A drone's propeller motor needs a fixed core that carries its bearings and winding. Heights are from the top face of the motor pod.

- Pod: a 22 mm centre hole, and four M3 clearance holes on a 30 mm circle. The wall is 2.5 mm thick, and M3 × 8 screws come from below.
- Bearings: two 626 (19 mm outside, 6 mm wide), at 0 to 6 mm and 14 to 20 mm, with a loose spacer between their outer rings. All go in from below.
- Winding: 22 mm bore, with its stack from 9 to 19 mm. Its coils begin at 20.5 mm radius and 6.5 mm height.
- Over the bearings' outer rings, the turning bell starts 21.6 mm up.
- Thrust of 50 N pushes the bearings' outer rings upward. Torque peaks at 1.8 N m.
- Both bearings must run true to each other.
- 1,800 a year, as light as possible.

Bearing alignment decides the process. The part is turned in 6061, and both seats are one 18.99 mm bore made in a single chucking. The bore is open at the bottom. At 20 mm it ends in a lip with a 17 mm opening, which stops the upper bearing and takes the 50 N thrust.

Outside, a 21.96 mm tube fits the winding's bore and leaves a wall of about 1.5 mm. A 25 mm shoulder at 9 mm sets the stack's height. The top ends at 21 mm, 0.6 mm below the bell.

The 40 mm flange is 5.5 mm thick. That is just what the M3 × 8 screws have left after the pod's wall, and it stays 1 mm below the coils. A 21.9 mm spigot, 1.5 mm long, centres the base in the pod. Four curved windows between the tapped holes save weight.

The part in CadQuery (millimetres):

```python
"""Motor base."""

from math import cos, radians, sin
import cadquery as cq


def polar(radius, angle, centre=(0, 0)):
    return centre[0] + radius * cos(radians(angle)), centre[1] + radius * sin(radians(angle))


def bolt_circle(diameter, count, first=0):
    return [polar(diameter / 2, first + 360 * k / count) for k in range(count)]


GRIP = 0.01
MOTOR_SCREWS = bolt_circle(30, 4, 45)
MOTOR_BASE_ROWS = [(9.9, -1.5), (10.95, -1.5), (10.95, 0), (20, 0), (20, 5.5), (12.5, 5.5), (12.5, 9), (10.98, 9), (10.98, 20.6), (10.58, 21), (8.5, 21), (8.5, 20),
                   (9.5 - GRIP / 2, 20), (9.5 - GRIP / 2, -1.1)]


def arc_slot(radius, half_angle, width):
    inner, outer = radius - width / 2, radius + width / 2
    return (
        cq.Workplane("XY")
        .moveTo(*polar(inner, -half_angle))
        .threePointArc(polar(inner, 0), polar(inner, half_angle))
        .threePointArc(polar(width / 2, half_angle + 90, polar(radius, half_angle)), polar(outer, half_angle))
        .threePointArc(polar(outer, 0), polar(outer, -half_angle))
        .threePointArc(polar(width / 2, -half_angle - 90, polar(radius, -half_angle)), polar(inner, -half_angle))
        .close()
    )


base = cq.Workplane("XZ").polyline(MOTOR_BASE_ROWS).close().revolve(360, (0, 0, 0), (0, 1, 0))

window = arc_slot(15.8, 22, 6).extrude(5.5)  # windows between the screws
for angle in (0, 90, 180, 270):
    base = base.cut(window.rotate((0, 0, 0), (0, 0, 1), angle))

base = base.cut(cq.Workplane("XY").pushPoints(MOTOR_SCREWS).circle(3 / 2).extrude(5.5))

result = base
```
